We need the hub that joins a hand lever to the shaft of a wheel lift on a tug. Yearly number: 300.

Datum is the hub's inner face, which rests against an aluminium block when the lever is stowed. The shaft is a hexagon of 10 mm across flats and enters 17 mm from that face. It has a 4 mm cross hole through two flats, 8 mm from the face. The handle is a 14 mm rod, with a 4 mm cross hole where it crosses the shaft's axis. That point lies 26 mm from the face. Seen from the outer end, the handle is turned 20° clockwise from the shaft's cross hole.

Stowed, the hub lies under a frame pipe whose underside is 12 mm above the shaft's axis, and it may reach 40 mm out from the face. The lever turns the shaft with up to 16 N m. It is also pulled outward against a 50 N spring.

The pipe overhead sets the diameter: 12 mm from the axis allows a 22 mm hub with 1 mm of clearance. The hub is 38 mm long and stays within its 40.

In that diameter a 14 mm handle and the shaft can't cross, so they sit one behind the other. The shaft ends at 17 mm and the handle's hole begins at 19. Beyond the handle 5 mm of hub is left.

The torque goes through a broached hexagon of 10.1 mm. The wall round it is at least 5 mm, and 16 N m gives only 8 MPa of torsion there. The hexagon has 0.1 mm of play, about 1° of turn, and the 4 mm spring pin through the shaft has none. So besides the pull of the spring, the pin takes torque until the flats bear. Even the whole 16 N m would put only 1.6 kN on each of its two shear planes, which lie 10 mm apart, and it bears about 5.6 kN in each. A second pin, square to the handle, keeps the handle in its hole.

It is turned from free-cutting bar and broached. One jig locates the handle hole and both pin holes, because their angles decide where the lever lies when stowed. The hub is blackened.

CAD program (build123d, mm):

```python
"""Lever hub. z = 0 is its inner face, and z runs outward along the shaft's axis; the shaft's cross hole lies along y, and the handle is pinned in past the shaft's end"""

import math
from functools import cache
from build123d import *

CROSS_PIN = 4
SHAFT_HEX = 10
HEX_BORE = 10.1
PAST_CENTRE = 10
HUB_D = 22
HUB_L = 38
HUB_PIN = 8
HUB_HANDLE = 26
LEVER_D = 14
LEVER_DIP = 10
FOOT = (Align.CENTER, Align.CENTER, Align.MIN)
CUT = Mode.SUBTRACT
Y = Vector(0, 1, 0)
Z = Vector(0, 0, 1)


def round_bar(d, z0, z1, mode=Mode.ADD):
    """A cylinder on the z axis."""
    with Locations((0, 0, z0)):
        Cylinder(d / 2, z1 - z0, align=FOOT, mode=mode)


def pegs(d, starts, way, length, mode=Mode.ADD):
    """Cylinders from each start along one way."""
    with Locations(*[Plane(origin=start, z_dir=way) for start in starts]):
        Cylinder(d / 2, length, align=FOOT, mode=mode)


def holes(d, starts, way, depth):
    """Holes from each start along one way."""
    pegs(d, starts, way, depth, CUT)


def hexagon(across_flats, z0, z1, mode=Mode.ADD):
    with BuildSketch(Plane.XY.offset(z0)) as s:
        RegularPolygon(across_flats / 2, 6, major_radius=False)
    extrude(s.sketch, z1 - z0, mode=mode)


def rims(part, *pairs):
    """The round edges about z with these (diameter, z)."""
    return [e for e in part.edges().filter_by(GeomType.CIRCLE) for d, z in pairs if abs(e.radius - d / 2) < 1e-3 and (e.arc_center - Z * z).length < 1e-3]


def polar(r, angle):
    return Vector(r * math.cos(math.radians(angle)), r * math.sin(math.radians(angle)))


@cache
def lever_hub_blank():
    """The hub as turned."""
    with BuildPart() as p:
        round_bar(HUB_D, 0, HUB_L)
        chamfer(rims(p, (HUB_D, 0), (HUB_D, HUB_L)), 0.8)
        round_bar(SHAFT_HEX, 0, HUB_L, CUT)
    return p.part


HUB_HANDLE_WAY, HUB_PIN_WAY = (polar(1, angle - PAST_CENTRE - LEVER_DIP) for angle in (90, 180))

with BuildPart() as p:
    add(lever_hub_blank())
    hexagon(HEX_BORE, 0, HUB_L, CUT)
    for d, z, way in ((CROSS_PIN, HUB_PIN, Y), (LEVER_D, HUB_HANDLE, HUB_HANDLE_WAY), (CROSS_PIN, HUB_HANDLE, HUB_PIN_WAY)):
        holes(d, [Z * z - way * HUB_D], way, 2 * HUB_D)

result = p.part
```
